- Right wall of a cart's tower, which carries a lifting arm. y runs back from the swivel axis, z up from the floor; the inner face is at x = 138.
- It joins, with M5 screws in even rows: a 22 mm floor plate (six, z = 85, y = -88 to 392), a 12 mm rear spine (eight, y = 418, z = 212 to 1,066), a drive shelf (two, z = 229, y = 246 and 360) and two tie rods at (163, 351) and (248, 726).
- An 8 mm dowel at (56, 85) fixes it to the floor plate.
- A hand crank's 10 mm hexagon at (318, 328) ends at x = 143; a socket must reach it.
- A tester may stand in front: keep behind a line from (90, 154) to (260, 868), and behind y = 260 above that.
- A sheet cover closes the front up to z = 890, and is held to this wall by an M4 screw at z = 881.
- Inside, the arm's mast slides up and down 3 mm from this wall, from y = 271 to 410.
- Load: 500 N m from the arm, shared with the opposite wall. The tower is lifted by sling.
- Yearly need: 30.

A wall that only joins flat parts can itself be flat: 12 mm 6061 plate, cut by laser, then drilled, reamed, countersunk and tapped in a jig. At 30 a year a jig pays, and a casting pattern would not.

- Above a low toe, the front edge slopes from y = 96 to 266, and leaves the tester its room. Above the slope the plate is still 158 mm deep. Two of them see 500 N m / (2 x 49,900 mm³) = 5 MPa, so strength is ample.
- 12 mm also lets the cover's M4 screw go into the front edge.
- Eighteen M5 screws are countersunk, so the outside stays smooth.
- The crank hole is 16 mm, wide enough for a slim 10 mm socket, and takes a plug.
- A 10 mm hole near the top takes the sling, but only while the arm's mast is out. At every height the mast covers the hole from inside, and its 3 mm gap leaves no room for a rope or a shackle. So the tower is lifted before the mast goes in, or after it has come out.

Three more M5 threads are for accessories, and are closed with screws. The plate is powder coated grey.

CAD program (FreeCAD, mm):

```python
"""Right side plate."""

import FreeCAD as App
import Part
from FreeCAD import Vector

X = Vector(1, 0, 0)
Y = Vector(0, 1, 0)
PITCH = {3: 0.5, 4: 0.7, 5: 0.8, 6: 1.0, 8: 1.25, 12: 1.75}
TAP_DRILL = {3: 2.5, 4: 3.3, 5: 4.2, 6: 5.0, 8: 6.8, 12: 10.2}
CLEAR = {3: 3.4, 4: 4.5, 5: 5.5, 6: 6.6, 8: 9.0}
SUNK_HEAD = {4: 8.96, 5: 11.2}
DOWEL_D = 8
TOWER_X, PLATE_T = 150, 12
INNER_X = TOWER_X - PLATE_T
FOOT_Z, FOOT_TOP, TOWER_TOP = 74, 96, 1126
TOE_Y, FRONT_Y, REAR_Y = -115, 266, 424
SPINE_Y = REAR_Y - PLATE_T
SLOPE = [(FRONT_Y, 868), (96, 154), (1, 154), (-64, FOOT_TOP)]
SLING_HOLE, SLING_AT = 10, (303, 1095)
TOWER_CORNER = 30
COVER_T = 2
COVER_SCREW_Z = 881
FOOT_SCREWS = [(392 - 96 * k, (FOOT_Z + FOOT_TOP) / 2) for k in range(6)]
SPINE_SCREWS = [(SPINE_Y + PLATE_T / 2, 1066 - 122 * k) for k in range(8)]
SHELF_Z = 223
SHELF_TOP = SHELF_Z + PLATE_T
SHELF_SCREWS = [(y, SHELF_Z + PLATE_T / 2) for y in (246, 360)]
TIES = [(163, 351), (248, 726)]
FOOT_DOWEL, SIDE_BLANKS = (56, (FOOT_Z + FOOT_TOP) / 2), [(301, 604), (248, 604), (297, 400)]  # blanks: screws that close the threads for accessories
SCREW_Y = 318
HOLD = dict(outside=87, long=42.3, pcd=72, flange=6, disc=6, air=0.2, disc_d=60, bore=26, hub=(24, 18), post=25)
BEVEL = dict(flange=5, body=62, high=48, hub=28, axis=26, boss=(26, 36), output=18, end=48, socket=20)
CRANK_HOLE = 16
HOLD_Z = SHELF_TOP + HOLD["post"]
BEVEL_Z = HOLD_Z + HOLD["long"]
CRANK_AT = (SCREW_Y, BEVEL_Z + BEVEL["axis"])


def drill(shape, points, out, d, depth):
    return shape.cut([Part.makeCylinder(d / 2, depth, p, out * -1) for p in points])


def countersink(shape, points, out, d, mouth):
    return shape.cut([Part.makeCone(mouth / 2, d / 2, (mouth - d) / 2, p, out * -1) for p in points])


def tap(shape, points, out, m, depth):
    """A blind thread, with its core hole 2.5 pitches deeper."""
    shape = drill(shape, points, out, m, depth)
    return drill(shape, points, out, TAP_DRILL[m], depth + 2.5 * PITCH[m])


def sunk_hole(shape, points, out, m, through):
    shape = drill(shape, points, out, CLEAR[m], through)
    return countersink(shape, points, out, CLEAR[m], SUNK_HEAD[m])


def round_corner(shape, corner, radius):
    """Rounds the edge along x at corner (y, z)."""
    middle = Vector(INNER_X + PLATE_T / 2, *corner)
    edges = [e for e in shape.Edges if e.CenterOfMass.distanceToPoint(middle) < 0.01]
    return shape.makeFillet(radius, edges)


def on_x(x, points):
    return [Vector(x, y, z) for y, z in points]


SIDE_SCREWS = FOOT_SCREWS + SPINE_SCREWS + SHELF_SCREWS + TIES

profile = on_x(INNER_X, [(TOE_Y, FOOT_Z), (REAR_Y, FOOT_Z), (REAR_Y, TOWER_TOP), (FRONT_Y, TOWER_TOP), *SLOPE, (TOE_Y, FOOT_TOP)])
plate = Part.Face(Part.makePolygon(profile + profile[:1])).extrude(X * PLATE_T)
plate = round_corner(plate, (FRONT_Y, TOWER_TOP), TOWER_CORNER)
plate = round_corner(plate, SLOPE[2], 2 * COVER_T)

plate = sunk_hole(plate, on_x(TOWER_X, SIDE_SCREWS), X, 5, PLATE_T)
plate = drill(plate, on_x(TOWER_X, [SLING_AT]), X, SLING_HOLE, PLATE_T)
plate = drill(plate, on_x(TOWER_X, [FOOT_DOWEL]), X, DOWEL_D, PLATE_T)
plate = drill(plate, on_x(TOWER_X, SIDE_BLANKS), X, 5, PLATE_T)
plate = countersink(plate, on_x(TOWER_X, SIDE_BLANKS), X, 5, SUNK_HEAD[5])
plate = tap(plate, [Vector(TOWER_X - PLATE_T / 2, FRONT_Y, COVER_SCREW_Z)], Y * -1, 4, 10)
plate = drill(plate, on_x(TOWER_X, [CRANK_AT]), X, CRANK_HOLE, PLATE_T)

result = plate
Part.show(result)
```
